Each side pod of an outdoor robot has a hand hole in its flat outer face, and this part closes it; fitters will take it off and put it back many times. Positions are in millimetres in that face, forward and up from a datum on the ground line at mid-wheelbase.

The hole's corners are (-152, 356), (-173, 369), (-251, 383), (-261, 370) and (-188, 318). Six pilot holes for 2.9 mm tapping screws stand at (-142, 358), (-187, 379), (-249, 390), (-274, 367), (-233, 338) and (-187, 307). The pod's edge has rounded corners at (-45, 365), (-260, 404), (-294, 367) and (-222, 311). The left pod is the mirror image. Expect rain, sun and hands; 300 a year.

The face is flat, so the cover can be too: 1.5 mm 5052 aluminium, laser-cut and powder coated, with no bend. Its five-sided outline follows the hole and laps it by 13 to 16 mm all round. That leaves room for the screws, whose centres stand 4 to 7 mm inside the cover's edge, and keeps the cover inside the pod's edge.

The corners are rounded by 10 to 14 mm, which spares hands and holds the coating better than a sharp point. The six holes are 3.6 mm, so the 2.9 mm screws still enter when the formed pod is slightly off size.

Nothing is countersunk or folded, so either face can look outward. Turned over, the same plate closes the mirrored hole, and one part number serves both pods.

CAD program (CadQuery, mm):

```python
"""Shoulder cover."""

import cadquery as cq

SHOULDER_COVER = [(-131, 358, 10), (-168, 382, 10), (-256, 398, 14), (-284, 367, 11), (-186, 298, 10)]
SHOULDER_SCREWS = [(-142, 358), (-187, 379), (-249, 390), (-274, 367), (-233, 338), (-187, 307)]
COVER_T = 1.5

part = cq.Workplane("XY").polyline([(x, y) for x, y, _ in SHOULDER_COVER]).close().extrude(COVER_T)

for x, y, radius in SHOULDER_COVER:
    part = part.edges(cq.selectors.NearestToPointSelector((x, y, COVER_T / 2))).fillet(radius)

result = part.faces(">Z").workplane(origin=(0, 0, COVER_T)).pushPoints(SHOULDER_SCREWS).hole(3.6)
```
